Design the fitting that joins each landing leg to the level underside of a drone's centre frame. Each aircraft has four, and 4,000 are needed a year.
- Datum: the point where the leg's axis meets the frame's underside.
- Leg: a tube 19.05 mm outside, 1.2 mm wall, sloping 20.5 degrees from the vertical. Its end stops 6 mm from the datum, along the axis. It is pushed in from below and must come out for repair.
- Frame: M4 screws come down at three corners of a 28 mm square centred on the datum and reach 8 mm below the frame. The empty corner is mirrored from each leg to the next.
- Tank and batteries pull with 96 N along the leg in a full-thrust climb.
- A hard landing pushes up with 125 N at the skid, 146 mm outboard of the datum.
- Pesticide, fertiliser and wash water.

A level flange with a sloping collar would waste most of a milled block, and 4,000 a year pays for a die. I cast it in A380 and machine only the seat and the holes.

The 6 mm flange has threads at all four corners of the square. One is always idle, but the same casting then fits all four legs.

The seat is 30 mm deep and ends on a shoulder, which sets the leg's height. A slit collar with one M4 cross screw grips the tube and lets it go again. Cast aluminium bears little strain, so the collar may close only slightly: I bore the seat to 19.15 mm, 0.1 over the tube, and limit the screw to 1.2 N m above the nut's running torque. I estimate that it then holds at least 250 N against the 96, which a pull test must confirm.

The collar's wall is about 3 mm at the mouth, where a chamfer leads the tube in. Paint keeps the fertiliser off the outside only. In the seat it would fill the 0.1 mm of play, and the slit lets spray in there. So the machined casting first gets a chromate conversion coat, which is too thin to spoil the fit, and is then painted with the seat and the threads masked. The coat only slows corrosion: the slit must be rinsed after spraying, and the seat looked at whenever a leg is out.

The part in build123d (millimetres):

```python
"""Leg socket. Its pinch screw is tightened to 1.2 N m over the nut's running torque; more overstrains the collar."""

import math
from build123d import *

DRAFT = 1
PIN_DRAFT = 0.6
CORE_DRAFT = 2.5
M4_CLEAR = 4.5
LEAD_IN = 0.8
SPLAY = 20.5
LEG_D = 19.05
LEG_SEAT = LEG_D + 0.1
SOCKET_D, SOCKET_L, SOCKET_FLOOR, SOCKET_FLANGE, SOCKET_T, SOCKET_PITCH = 26, 36, 6, 37, 6, 28
SLIT, EAR_T, EAR_OUT, PINCH_Y, SOCKET_PINCH = 2.4, 4, 21.5, 16.8, -30
BASE = (Align.CENTER, Align.CENTER, Align.MIN)
X = Vector(1, 0, 0)
Z = Vector(0, 0, 1)


def tan(angle):
    return math.tan(math.radians(angle))


def corners(x, y):
    return [(x, y), (-x, y), (-x, -y), (x, -y)]


LEVEL = Rot(-SPLAY, 0, 0)  # the horizontal, seen from a leg


def peg(d, at, way, length, draft=0, mode=Mode.ADD):
    """A round boss that narrows by its draft."""
    with Locations(Plane(at, z_dir=way)):
        if draft:
            Cone(d / 2, d / 2 - length * tan(draft), length, align=BASE, mode=mode)
        else:
            Cylinder(d / 2, length, align=BASE, mode=mode)


def bore(d, at, way, length, draft=0):
    peg(d, at, way, length, draft, Mode.SUBTRACT)


def outline(points, plane=Plane.XY, radius=0):
    with BuildSketch(plane) as sketch:
        with BuildLine():
            Polyline(*points, close=True)
        make_face()
        if radius:
            fillet(sketch.vertices(), radius)
    return sketch.sketch


def pad(width, depth, at, height, radius=0, draft=DRAFT, mode=Mode.ADD):
    """A drafted block that rises, or hangs, from its widest face."""
    sections = []
    for rise in (0, height):
        less = abs(rise) * tan(draft)
        sections.append(outline(corners(width / 2 - less, depth / 2 - less), Plane(Vector(at) + Z * rise), radius))
    loft(sections, ruled=True, mode=mode)


def pinch_collar(d, way, length, slit=SLIT):
    """A slit collar that runs from a level face along way * z, its ears toward way * y."""
    start, run = -way * 12, length + 12
    with BuildPart() as collar:
        peg(d + 2 * run * tan(DRAFT) - 1, (0, 0, start), Z * way, run, DRAFT)
        pad(slit + 2 * EAR_T + 1, EAR_OUT, (0, way * EAR_OUT / 2, start), way * run, 1.5)
        pad(slit, EAR_OUT + 2, (0, way * (EAR_OUT / 2 + 1), way * length), -way * run, draft=PIN_DRAFT, mode=Mode.SUBTRACT)
        split(bisect_by=Plane(LEVEL), keep=Keep.TOP if way > 0 else Keep.BOTTOM)
    return collar.part


def level_pad(width, near, far, thick, radius):
    """A level flange on a leg fitting, its sides drafted along the leg."""
    sections = []
    for rise, less in ((0, 0), (thick, 0.25)):
        plane = Plane(LEVEL * Pos(0, (near + far) / 2 - rise * tan(SPLAY), rise))
        sections.append(outline(corners(width / 2 - less, (far - near) / 2 - less), plane, radius))
    loft(sections, ruled=True)


def socket_casting():
    with BuildPart() as socket:
        add(pinch_collar(SOCKET_D, -1, SOCKET_L))
        level_pad(SOCKET_FLANGE, -SOCKET_FLANGE / 2 - 5.5, SOCKET_FLANGE / 2, -SOCKET_T, 5)
    return socket.part


with BuildPart() as socket:
    add(socket_casting())
    bore(LEG_SEAT, (0, 0, -SOCKET_L), Z, SOCKET_L - SOCKET_FLOOR)
    bore(LEG_SEAT + 2 * LEAD_IN, (0, 0, -SOCKET_L), Z, 2 * LEAD_IN, 45)
    bore(LEG_D - 4, (0, 0, -SOCKET_FLOOR), Z, 12, CORE_DRAFT)
    for x, y in corners(SOCKET_PITCH / 2, SOCKET_PITCH / 2):
        bore(4, (LEVEL * Pos(x, y)).position, -Plane(LEVEL).z_dir, SOCKET_T + 3)
    bore(M4_CLEAR, (-SOCKET_D / 2, -PINCH_Y, SOCKET_PINCH), X, SOCKET_D)

result = socket.part
```
